- Clamps a rubber flange evenly against the underside of a mower's plastic floor, so that the joint keeps out hose water.
- The flange is 204 mm inside and 242 mm outside. Its sealing beads are centred at 104.5 and 118.5 mm radius, on the floor's side.
- Eight M5 bolts come from below on a 224 mm circle. Each passes a steel sleeve, 8 mm outside and 5.3 mm inside, that sets the clamping gap.
- The part has to rest on the sleeves' ends.
- It faces wet clippings and thrown grit. A mechanic removes it to change the rubber.
- 1,000 a year.

Even pressure is the point: the bolts are π × 224 / 8 = 88 mm apart, and the rubber must not leak between them. A one-piece flat ring bridges the bolts without joints. I use 3.04 mm steel, which is eight times as stiff in bending as sheet of half that thickness.

The ring runs from 204 to 244 mm diameter. It backs both beads and covers the flange's outer edge by 1 mm, with the bolt circle in the middle of its 20 mm band.

The eight holes are 5.5 mm, smaller than the 8 mm sleeves, so the ring stops on steel when the bolts are tight. A mechanic can't crush the rubber.

It is laser cut, since a flat outline at this number needs no press tool, and powder coated against wet clippings.

CAD program (CadQuery, mm):

```python
"""Bellows ring."""

import cadquery as cq

T_LINK = 3.04
CLEAR = {3: 3.4, 4: 4.5, 5: 5.5, 6: 6.6, 8: 9, 12: 12.5}  # clearance holes
RING_PCD = 224
RING_SCREWS = 8
RING_D = (204, 244)


def ring(bore, outside, height):
    return cq.Workplane("XY").circle(outside / 2).circle(bore / 2).extrude(height)


clamp = ring(*RING_D, T_LINK).cut(
    cq.Workplane("XY")
    .polarArray(RING_PCD / 2, 0, 360, RING_SCREWS)
    .circle(CLEAR[5] / 2)
    .extrude(T_LINK)
)

result = clamp
```
